A robot's harness rises through the middle of its base joint, which is full of grease. Design the fixed sleeve that keeps the two apart.

Heights are from the reducer's seat on the base, z = 0, upward.
- Base: a Ø100 bore from z = -33 to 0 holds the sleeve, with no other fixing. The joint must not leak.
- Turning round it: the reducer's hollow input, Ø110 inside, from z = 1; and a lip seal for a Ø100 shaft, from z = 167 to 179, which is lowered over the sleeve with the robot's upper part, lip first.
- Above: a rubber grommet, whose underside is at z = 193 and turns with the robot.
- Inside: thirteen cables in a bundle of about Ø40, which twists by ±180° and may touch the wall.

The joint turns at up to 122°/s. The sleeve carries no load but the seal's drag. Annual need: 300.

A long, thin, round part that carries a seal and a press fit is lathe work. Starting from C45 tube saves boring out a bar.

The lower 28 mm is Ø100.09 and is pressed into the Ø100 bore; the interference both holds the tube and keeps grease in. A collar, Ø104 and 6 mm long, stops it on the seat at the right height and still clears the turning input by 3 mm all round.

Above the collar the tube is Ø100 for the seal, and runs 10 mm beyond it, to z = 189. The lip therefore never sits on the end chamfer, and 4 mm remains below the grommet. That chamfer is a slender lead-in at 20° to the axis, from Ø100 to Ø94.5: a plain one of 0.8 mm would leave the end Ø98.4, on which the lip, made tighter than its shaft, can catch and turn under as the seal comes down. The lead-in is 7.6 mm long and stays 2.4 mm clear of the seal. At 122°/s the lip slides at only 2.1 × 0.05 = 0.1 m/s, so a turned surface will do, once it is polished free of tool marks.

The bore is Ø88.9, which leaves a 5.5 mm wall and ample room for the bundle to twist. Both mouths are broken by 1.5 mm, to spare the cables. Blackening protects the steel without changing the fits.

The model, in build123d:

```python
"""Axis 1 cable tube."""

import math
from typing import NamedTuple
from build123d import *

LEAD = 0.8  # lead-in chamfer of seats and spigots


class Thread(NamedTuple):
    pitch: float
    drill: float
    clear: float
    head: float  # ISO 4762
    key: float
    sink: float  # counterbore


THREADS = {
    3: Thread(0.5, 2.5, 3.4, 5.5, 2.5, 6.5), 4: Thread(0.7, 3.3, 4.5, 7, 3, 8), 5: Thread(0.8, 4.2, 5.5, 8.5, 4, 10),
    6: Thread(1, 5, 6.6, 10, 5, 11), 8: Thread(1.25, 6.8, 9, 13, 6, 15), 10: Thread(1.5, 8.5, 11, 16, 8, 18),
    12: Thread(1.75, 10.2, 13.5, 18, 10, 20), 16: Thread(2, 14, 17.5, 24, 14, 26), 20: Thread(2.5, 17.5, 22, 30, 17, 33),
}


class Screw(NamedTuple):
    m: int
    length: int
    grip: float  # what it clamps

    @property
    def tapped(self):
        """Depth of the thread that takes it."""
        return math.ceil(self.length - self.grip + 2 * THREADS[self.m].pitch)


class Race(NamedTuple):
    """A bearing, seal or washer."""
    bore: float
    d: float
    width: float


class Key(NamedTuple):
    """Parallel key, DIN 6885 A."""
    width: float
    height: float
    length: float
    sunk: float  # in the shaft
    hub: float  # depth of the hub's keyway


class Plug(NamedTuple):
    """An angled plug, and its socket on the motor."""
    thread: float
    pitch: float
    socket: float  # its height
    d: float
    height: float  # of the outlet, over the socket's top
    reach: float  # and to the side


M23, M40 = Plug(23, 1, 14, 27, 26, 34), Plug(40, 1.5, 18, 46, 38, 56)


class Motor(NamedTuple):
    name: str
    torque: float  # rated, N m
    rpm: int  # top speed
    square: float
    pilot: float
    circle: float
    flange: float
    screw: Screw
    shaft: float
    shaft_length: float
    centre: int  # tapped hole in the shaft's end
    key: Key
    frame: float  # lengths, one behind the other
    brake: float
    cap: float
    cap_d: float
    bearing: Race
    o_ring: float
    grooved: bool = False  # the O-ring lies in its own flange
    power: Plug = M23  # the encoder's plug is always an M23


LARGE = Motor("AC servo motor 400 V 5.5 kW 35 N m, 180 flange, with shaft seal, 24 V brake of 72 N m and absolute encoder", 35, 3000, 180, 114.3, 200, 20,
              Screw(12, 35, 20), 35, 79, 12, Key(10, 8, 50, 5, 3.3), 275, 85, 60, 120, Race(40, 80, 18), 125, power=M40)
STRONG = LARGE._replace(name="AC servo motor 400 V 7.5 kW 48 N m, 180 flange, with shaft seal, 24 V brake of 72 N m and absolute encoder", torque=48, frame=300, brake=75, cap=45)
MEDIUM = Motor("AC servo motor 400 V 2 kW 9.6 N m, 130 flange, with shaft seal, 24 V brake of 14 N m and absolute encoder", 9.6, 3000, 130, 110, 145, 14,
               Screw(8, 30, 14), 22, 58, 8, Key(6, 6, 32, 3.5, 2.8), 160, 50, 45, 96, Race(30, 62, 16), 117)
SMALL = Motor("AC servo motor 400 V 1.8 kW 6 N m, 110 flange, with shaft seal, 24 V brake of 10 N m and absolute encoder", 6, 4000, 110, 95, 130, 12,
              Screw(8, 25, 12), 19, 50, 6, Key(6, 6, 25, 3.5, 2.8), 140, 50, 40, 88, Race(25, 52, 15), 98, True)


class Reducer(NamedTuple):
    """z runs from the carrier's output face toward the motor."""
    name: str
    ratio: float  # turns of the input in the case, for one of the joint
    rated: int  # N m
    d: float
    pilot: float
    length: float
    flange: tuple
    case_circle: float
    case_count: int
    case_screw: Screw
    nose: float  # the carrier's diameter
    nose_circle: float
    cluster: int  # screws between two spur gears
    spread: float  # degrees from one to the next
    nose_screw: Screw
    bore: float
    crank: float  # radius to the three crankshafts
    pinion: float  # of the input
    through: bool = False  # tapped case, and screws right through the carrier
    clock: float = 90  # angle of the dowel hole through the case's flange


REDUCERS = {
    1: Reducer("cycloidal reducer, hollow, size 320C, 35.61 to 1, 3136 N m, tilt 20580 N m", 35.61, 3136, 440, 380, 100, (32, 62), 412, 16, Screw(12, 50, 30),
               340, 290, 4, 15, Screw(16, 55, 30), 134, 114, 130),
    2: Reducer("cycloidal reducer, through-bolt, size 700N, 183 to 1, 7000 N m, tilt 15000 N m", 183, 7000, 395, 353, 150, (50, 84), 374, 24, Screw(12, 120, 98),
               315, 256, 5, 14, Screw(16, 150, 126), 70, 80, 40, True),
    3: Reducer("cycloidal reducer, size 500N, 159 to 1, 4900 N m, tilt 11000 N m", 159, 4900, 325, 284, 130, (45, 75), 304, 16, Screw(12, 50, 30),
               252, 204, 4, 16, Screw(16, 60, 36), 60, 66, 33),
    4: Reducer("cycloidal reducer, hollow, size 155C, 33.62 to 1, 1470 N m, tilt 7056 N m", 33.62, 1470, 293, 250, 88, (28, 54), 272, 12, Screw(12, 45, 26),
               222, 166, 4, 17, Screw(12, 35, 17), 80, 72, 76),
    5: Reducer("cycloidal reducer, size 80N, 129 to 1, 784 N m, tilt 2156 N m", 129, 784, 189, 159, 74, (24, 44), 174, 12, Screw(8, 35, 20),
               140, 108, 3, 21, Screw(10, 25, 11), 36, 36, 18),
    6: Reducer("cycloidal reducer, size 42N, 81 to 1, 412 N m, tilt 1660 N m", 81, 412, 159, 133, 65, (22, 40), 146, 12, Screw(6, 30, 18),
               118, 100, 3, 20, Screw(8, 30, 16), 36, 30, 17, clock=180),
}
MOTORS = {1: LARGE, 2: STRONG, 3: LARGE, 4: MEDIUM, 5: SMALL, 6: SMALL}


class Stage(NamedTuple):
    module: float
    pinion: int
    wheel: int
    width: float  # of the wheel's teeth
    lift: float  # reducer's back to the wheel
    hub: float  # of the pinion
    flange: float  # of the reducer's input sleeve
    circle: float
    screw: Screw
    sleeve_bore: float
    bearing: Race
    seal: Race
    tube_bore: float
    press: float  # stays on the tube's end
    washer: Race
    end_screw: Screw

    @property
    def centres(self):
        return self.module * (self.pinion + self.wheel) / 2


STAGES = {
    1: Stage(2.5, 25, 103, 25, 22, 52, 176, 152, Screw(8, 25, 12), 110, Race(120, 150, 16), Race(100, 120, 12), 88.9, 0.09, Race(13.5, 44, 4), Screw(12, 25, 5)),
    4: Stage(2, 25, 81, 20, 15, 38, 116, 98, Screw(6, 20, 9), 66, Race(75, 95, 10), Race(60, 80, 8), 50.8, 0.06, Race(9, 28, 3), Screw(8, 20, 4)),
}
WHEEL_STEP = 2
PINION_OVER = 2
TUBE_SEAT, TUBE_COLLAR, TUBE_OVER = 28, (4, 6), 10  # cable tubes: pressed length; collar (over the tube, long); beyond the seal
TUBE_LEAD = (5.5, 20)  # lead-in for the seal's lip, on a cable tube's far end: off the diameter; degrees to the axis


def wheel_z(axis):
    """Along a hollow reducer: the wheel's face, its bearing, the seal, and the motor's flange."""
    s, start = STAGES[axis], REDUCERS[axis].length + STAGES[axis].lift
    bearing = start + s.width + WHEEL_STEP
    return start, bearing, bearing + s.bearing.width + WHEEL_STEP, start - PINION_OVER + 1 + MOTORS[axis].shaft_length


def rounded(points):
    """The lines and arcs round corners (u, v, radius): (start, middle, end) of each, with no middle on a line."""
    stops = []
    for before, (u, v, r), after in zip([points[-1], *points], points, [*points[1:], points[0]]):
        corner = Vector(u, v)
        a, b = (Vector(*before[:2]) - corner).normalized(), (Vector(*after[:2]) - corner).normalized()
        half = math.acos(a.dot(b)) / 2
        stops.append((corner + a * r / math.tan(half), corner + (a + b).normalized() * (r / math.sin(half) - r) if r else None, corner + b * r / math.tan(half)))
    edges = []
    for (start, middle, end), following in zip(stops, [*stops[1:], stops[0]]):
        edges += [(start, middle, end)] * (middle is not None) + [(end, None, following[0])]
    return edges


def outline(points, plane=Plane.XY):
    """A face with those corners, each (u, v) or (u, v, radius)."""
    edges = rounded([(*p, 0)[:3] for p in points])
    face = Face(Wire([Edge.make_line(a, b) if m is None else Edge.make_three_point_arc(a, m, b) for a, m, b in edges]))
    return plane * (face if face.normal_at().Z > 0 else -face)


def chamfered(profile, size=LEAD):
    """A turned profile whose marked corners (radius, z, True) are broken."""
    out = []
    for k, (r, z, *marked) in enumerate(profile):
        for other in (profile[k - 1], profile[k + 1]) if marked and 0 < k < len(profile) - 1 else ():
            way = (Vector(*other[:2]) - Vector(r, z)).normalized() * size
            out.append((round(r + way.X, 3), round(z + way.Y, 3)))
        out += [] if marked else [(r, z)]
    return out


def spun(outside, bore=()):
    """The sketch of a turned piece."""
    inner = list(bore) or [(0, outside[0][1]), (0, outside[-1][1])]
    return outline([*outside, *inner[::-1]], Plane.XZ)


def shaft(steps, size=LEAD):
    """An outside from steps (diameter, from, to), with its free edges broken."""
    points = [(0, steps[0][1])]
    for k, (d, start, end) in enumerate(steps):
        points += [(d / 2, start, *[True][:k == 0 or steps[k - 1][0] + 2 * size < d]), (d / 2, end, *[True][:k == len(steps) - 1 or steps[k + 1][0] + 2 * size < d])]
    return chamfered([*points, (0, steps[-1][2])], size)[1:-1]


def hollow(steps, size=LEAD):
    """A bore from steps (diameter, from, to), with its mouths broken."""
    points = [(1000, steps[0][1])]
    for k, (d, start, end) in enumerate(steps):
        points += [(d / 2, start, *[True][:k == 0 or steps[k - 1][0] - 2 * size > d]), (d / 2, end, *[True][:k == len(steps) - 1 or steps[k + 1][0] - 2 * size > d])]
    return chamfered([*points, (1000, steps[-1][2])], size)[1:-1]


def tube_turning(axis):
    """Pressed into the link below the carrier; the seal runs on its far end."""
    s = STAGES[axis]
    end = wheel_z(axis)[2] + s.seal.width + TUBE_OVER
    outside = shaft([(s.seal.bore + s.press, -TUBE_SEAT, 0), (s.seal.bore + TUBE_COLLAR[0], 0, TUBE_COLLAR[1]), (s.seal.bore, TUBE_COLLAR[1], end)])
    r, less = s.seal.bore / 2, TUBE_LEAD[0] / 2
    outside[-2:] = [(r, end - less / math.tan(math.radians(TUBE_LEAD[1]))), (r - less, end)]  # in place of the far end's plain chamfer
    return outside, hollow([(s.tube_bore, -TUBE_SEAT, end)], 1.5)


axis = 1

with BuildPart() as tube:
    revolve(spun(*tube_turning(axis)), Axis.Z)

result = tube.part
```
